Behind this glossy black window, lamps light up a toy robot's eyes and mouth. When they are off, the face should be one dark, slightly bulging pane.

What it has to fit:
- The opening in the head is 66 mm wide and 63 mm high, with rounded sides, in a rim 2 mm thick. The window goes in from behind, and there is a seat 2.6 mm wide around the opening.
- It may stand up to 1 mm ahead of the rim.
- The artwork is fixed: 105 square dots at 2.7 mm pitch, in two eyes of 8 x 10 places and a mouth of 7 x 2.
- An opal light guide is joined to its back and must fill every dot, flush or slightly proud, without a gap.
- Light may leave only through the dots.
- Four posts on the back of the light guide stand against the lamps' board, which is screwed to the head 9.5 mm behind the seat.

Children poke it and drop the robot from 0.9 m. Yearly need: 50,000.

One part is both pane and light mask, so it must be opaque, tough and glossy: black polycarbonate, injection moulded. The opal light guide can then be moulded onto it as a second shot of the same plastic, which fills the 105 dots without any fitting.

With the lamps off, bare opal dots show as pale eyes and a pale mouth, not as the one dark pane that is wanted. So a glossy, scratch-resistant smoke-grey lacquer that passes 20% of the light covers the whole front. Room light crosses it twice, so the dots send back at most 0.2 x 0.2 = 4% of it, about as much as the gloss itself mirrors. From close by, under a strong lamp, they can still be made out faintly.

The lacquer is sprayed on after the second shot, so that it covers the dots too. It must be a kind made for polycarbonate, which the wrong solvent cracks, and safe for toys. About 0.02 mm thick, it fits into the 0.1 mm gap around the pane. The lamps' own light crosses it once, so they must be 1 / 0.2 = 5 times as bright as behind bare dots; this is asked of the designer of the lamps' board.

Each dot is a square funnel, 2.2 mm at the face and about 1.2 mm at the back. The wide end lies in front, so the mould's pins draw out forward. At the face 0.5 mm of black remains between neighbours, and at the back 1.5 mm, which keeps the thin grid strong.

The wall is 1.2 mm. A flange of 2.5 mm sits behind the rim, so the window cannot be pulled out forward. It does not hold against a push from outside: that goes through the light guide's four posts to the lamps' board. The pane bulges on a 360 mm radius, 2.3 mm ahead of the flange. That puts its middle 0.3 mm ahead of the rim.

The model, in build123d:

```python
"""Face window. Glossy black; it is the mask of the lit face too.
A smoke-grey lacquer, sprayed on after the light guide is moulded in, covers its front and the dots; it isn't drawn.
It is drawn at its place in the robot: its front looks toward -y, z runs up from the table, and the front of the rim is at y = -48.5."""

import math
from build123d import *

WALL = 2
SEAM_ROW = (0, 55, -4, 128.5, 62, 3.15, 3)
FRONT = (SEAM_ROW, (-8, 54.8, -3.8, 128.3, 62, 3.15, 2.95), (-22, 53.5, -2, 125.5, 62, 3.2, 2.6), (-33, 50, 0, 121.5, 63, 3.3, 2.25),
         (-37.5, 47.5, 7, 119, 65, 3.3, 2.3), (-39, 46.7, 21.5, 118, 67, 3.3, 3.1), (-41, 46.5, 23, 117.5, 68, 3.3, 3.2),
         (-46.5, 45.7, 24, 116.5, 68, 3.3, 3.2), (-48.3, 41.5, 29.5, 112.5, 68, 3.5, 3.5), (-48.5, 37, 37.5, 109, 68, 3.7, 4.2))
CREST = FRONT[-1][0]  # front of the face rim
WINDOW = (33, 42, 105, 66, 3.8, 4.5)  # half width, bottom, top, widest line, fullness above and below
WINDOW_LAP, WINDOW_T, WINDOW_CROWN, WINDOW_R = 2.5, 1.2, 2.3, 360  # flange, wall, height and radius of its dome
WINDOW_Y, WINDOW_Z = CREST + WALL, (WINDOW[1] + WINDOW[2]) / 2
DOME_CENTRE = Vector(0, WINDOW_Y - WINDOW_CROWN + WINDOW_R, WINDOW_Z)
PIXEL_PITCH, PIXEL = 2.7, 2.2
PIXEL_THROAT = 1
PIXEL_PROUD = 0.25  # the pixels stand over the window, so that their rims are blunt
EYE_X, EYE_Z, MOUTH_Z = 14.85, 73, 48.5
EYE = ("..####..", ".######.", "###...##", "###..#.#", "###....#", "###....#", "###....#", "####..##", ".######.", "..####..")
MOUTH = ("##...##", ".#####.")
CUT = Mode.SUBTRACT
tan, sin, cos = (lambda a, f=f: f(math.radians(a)) for f in (math.tan, math.sin, math.cos))


def on_section(row, angle):
    y, half, low, high, mid, above, below = row
    reach, n = (high - mid, above) if sin(angle) > 0 else (mid - low, below)
    r = (abs(cos(angle)) ** n + abs(sin(angle)) ** n) ** (-1 / n)
    return Vector(half * r * cos(angle), y, mid + reach * r * sin(angle))


ROUND = [7.5 * k - 90 for k in range(48)]


def closed(points):
    return Wire([Edge.make_spline(points, periodic=True, parameters=list(range(len(points) + 1)))])


def window_outline(y, more=0, size=1):
    half, low, high, mid, above, below = WINDOW
    row = (y, half * size + more, mid + (low - mid) * size - more, mid + (high - mid) * size + more, mid, above, below)
    return closed([on_section(row, angle) for angle in ROUND])


def pixels():
    spots = []
    for pattern, x, z in ((EYE, -EYE_X, EYE_Z), (EYE, EYE_X, EYE_Z), (MOUTH, 0, MOUTH_Z)):
        for i, line in enumerate(pattern):
            spots += [(x + (j - (len(line) - 1) / 2) * PIXEL_PITCH, z - (i - (len(pattern) - 1) / 2) * PIXEL_PITCH) for j, lit in enumerate(line) if lit == "#"]
    return spots


def dome(depth, more):
    """The window's bulge, depth behind its face, inside its outline moved out by more."""
    ball = Pos(DOME_CENTRE) * Solid.make_sphere(WINDOW_R - depth)
    return ball & Solid.extrude(Face(window_outline(WINDOW_Y - 4, more)), (0, 4 + max(depth, WINDOW_T), 0))


def pixel_funnels():
    """A square funnel through the window for each pixel, square to the dome and widest at its face."""
    levels = ((-PIXEL_PROUD, PIXEL - 0.1), (-0.03, PIXEL), (WINDOW_T + 0.2, PIXEL_THROAT))
    funnel = Solid.make_loft([Wire.make_rect(size, size, Plane.XY.offset(depth)) for depth, size in levels], ruled=True)
    ways = [Vector(-x, math.sqrt(WINDOW_R ** 2 - x ** 2 - (z - WINDOW_Z) ** 2), WINDOW_Z - z) for x, z in pixels()]
    return [Plane(DOME_CENTRE - way, x_dir=way.cross(Vector(0, 0, 1)), z_dir=way) * funnel for way in ways]


with BuildPart() as window:
    extrude(Face(window_outline(WINDOW_Y, WINDOW_LAP)), WINDOW_T, dir=(0, 1, 0))
    add(dome(0, -0.1))
    add(dome(WINDOW_T, -1.3), mode=CUT)
    add(pixel_funnels(), mode=CUT)

result = window.part
```
